Job: carry the wiping cloth of a suction-held window cleaning robot and let it follow the glass independently of the chassis. Datum is the robot's middle, z up from the glass.

- The cloth is 3 mm thick, a frame round a 179 mm square opening. It reaches the robot's 229 mm outline with a 1.5 mm edging wrapped up the sides. It is held by four hook tapes, 150 x 10 x 0.5, and comes off for washing.
- Guide posts 6.4 across at (±76, ±76), each with a light spring pressing down from z 15 and a 9 mm washer below. Travel 0.8 down, 1.7 up.
- A soft lip from the chassis must seal on the plate's upper side, between 94 and 100 mm from the middle along each side, with its corners rounded about (±66, ±66). A chassis rib stands inside it, down to z 11.2.
- Two tracks pass through, from x 52 to 81 on each side and 106 long.
- Edge probes 21 across stand at (±104, ±104).
- The fan draws through a 29 mm opening above the middle.

Pressure inside is 2.8 kPa below the room's, and the cloth bears 17 N. Soapy water. 50,000 a year.

The lip needs an unbroken land, and everything that pierces the plate must lie inside it. So the plate is a shallow box, 184 mm across with its roof at 9.5, standing in a flat border at z 6. The lip runs on that border. Post holes, track openings and intake are all in the roof, where both sides have the same pressure.

It is injection moulded in ABS, 2.5 mm thick, but 3 in the border beside the tape recesses and about 4 where the rim passes the probes. The post holes are 6.8, which leaves 0.2 a side to slide. The track openings are 30 x 108. Under the fan, 61 holes of 3 mm form a grille that keeps fingers from the impeller. Four ribs, 1.4 thick, stiffen the roof.

The cloth's face is 226 across. With the 1.5 mm edging it fills the 229 outline. The corners are cut away on a 12.5 mm radius about each probe, 2 mm clear of it. The hook tapes lie in recesses 0.5 deep, flush, so they don't print through the cloth. At the top of its travel the roof meets the chassis rib, which is the stop.

CAD program (CadQuery, mm):

```python
"""Pad plate."""

from math import cos, radians, sin, tan
import cadquery as cq

DRAFT = 1
RIB = 1.4
PLAY = 0.2
PROBE_XY = 104
PAD_T = 3
PLATE_HALF, PLATE_Z, CORNER_CUT, PLATE_END_R = 113, 8, 91.5, 2.5
PLATE_T, LAND_X, CHAMBER_HALF, CHAMBER_R, CHAMBER_Z = 2.5, 104, 89.5, 23.5, 9.5
HOOK_X, HOOK_W, HOOK_L, HOOK_T = 99, 10, 150, 0.5
POST_XY, POST_D = 76, 6.4  # the plate slides on four posts under the chassis
INTAKE_D, INTAKE_PITCH, INTAKE_RINGS = 3, 5.5, 4
TRACK_X = 63
TRACK_R = 18
WHEELBASE = 70
GUARD_Z, SIDE_Z, SIDE_T = -11, 16, 2
PLATE_FLOOR = PAD_T + HOOK_T + PLATE_T
SIDE_OUT = SIDE_Z + SIDE_T


def four(x, y):
    return [(x, y), (-x, y), (-x, -y), (x, -y)]


def polar(r, angle):
    return r * cos(radians(angle)), r * sin(radians(angle))


POSTS = four(POST_XY, POST_XY)


def level(z):
    return cq.Workplane("XY", origin=(0, 0, z))


def lean(high, angle=DRAFT):
    return high * tan(radians(angle))


def cross_outline(half, cut, end_r=PLATE_END_R):
    """A square with its corners cut away round the probes."""
    near = cut + 0.1
    return (
        cq.Sketch()
        .rect(2 * half, 2 * cut)
        .rect(2 * cut, 2 * half)
        .clean()
        .vertices(cq.selectors.BoxSelector((-near, -near, -1), (near, near, 1)))
        .fillet(min(PROBE_XY, half - end_r - 2) - cut)
        .reset()
        .vertices(">X or <X or >Y or <Y")
        .fillet(end_r)
        .reset()
    )


def chamber_outline(half=CHAMBER_HALF):
    """The suction chamber, or a line that runs round it at an even distance."""
    return cq.Sketch().rect(2 * half, 2 * half).vertices().fillet(CHAMBER_R + half - CHAMBER_HALF).reset()


def on_sides(wide, long, radius, middle, bottom, top):
    """Four strips, one along each side of the square."""
    return (
        level(bottom)
        .polarArray(middle, 0, 360, 4)
        .rect(wide, long)
        .extrude(top - bottom)
        .edges("|Z")
        .fillet(radius)
    )


INTAKE_HOLES = [(0, 0)] + [polar(INTAKE_PITCH * ring, 60 * k / ring) for ring in range(1, INTAKE_RINGS + 1) for k in range(6 * ring)]
PLATE_WINDOW = (SIDE_OUT - GUARD_Z + 1, WHEELBASE + 2 * TRACK_R + 2)
PLATE_WINDOW_X = TRACK_X + (SIDE_OUT + GUARD_Z) / 2

roof = CHAMBER_Z - PLATE_T
high = PLATE_Z - PAD_T
plate = (
    level(PAD_T)
    .placeSketch(
        cross_outline(PLATE_HALF, CORNER_CUT),
        cross_outline(PLATE_HALF - lean(high), CORNER_CUT - lean(high)).moved(cq.Location((0, 0, high))),
    )
    .loft(ruled=True)
    .faces(">Z")
    .edges()
    .fillet(0.8)
)
plate = (
    plate.cut(level(PLATE_FLOOR).placeSketch(cross_outline(LAND_X, CORNER_CUT - PLATE_T, 1)).extrude(PLATE_Z - PLATE_FLOOR))
    .cut(on_sides(PLATE_HALF - LAND_X - 4.4, 2 * (CORNER_CUT - 3), 1, (PLATE_HALF + LAND_X) / 2 + 0.2, PAD_T, PLATE_Z - PLATE_T))
    .cut(on_sides(HOOK_W + 0.2, HOOK_L + 0.2, 2, HOOK_X, PAD_T, PAD_T + HOOK_T))
    .union(level(PLATE_FLOOR).placeSketch(chamber_outline(CHAMBER_HALF + PLATE_T)).extrude(CHAMBER_Z - PLATE_FLOOR, taper=DRAFT))
    .cut(level(PAD_T).placeSketch(chamber_outline()).extrude(roof - PAD_T, taper=DRAFT))
)

for y in (-62, -30, 30, 62):  # ribs under the roof of the chamber
    long = 2 * CHAMBER_HALF + 1 if abs(y) > PLATE_WINDOW[1] / 2 else 2 * (TRACK_X + GUARD_Z) - 4
    plate = plate.union(level(roof).center(0, y).rect(long, RIB).extrude(-2.5))

windows = (
    level(roof)
    .pushPoints([(s * PLATE_WINDOW_X, 0) for s in (-1, 1)])
    .rect(*PLATE_WINDOW)
    .extrude(PLATE_T)
    .edges("|Z")
    .fillet(2)
)
intake = level(roof).pushPoints(INTAKE_HOLES).circle(INTAKE_D / 2).extrude(PLATE_T)
post_holes = level(roof).pushPoints(POSTS).circle(POST_D / 2 + PLAY).extrude(PLATE_T)

result = plate.cut(windows).cut(intake).cut(post_holes)
```
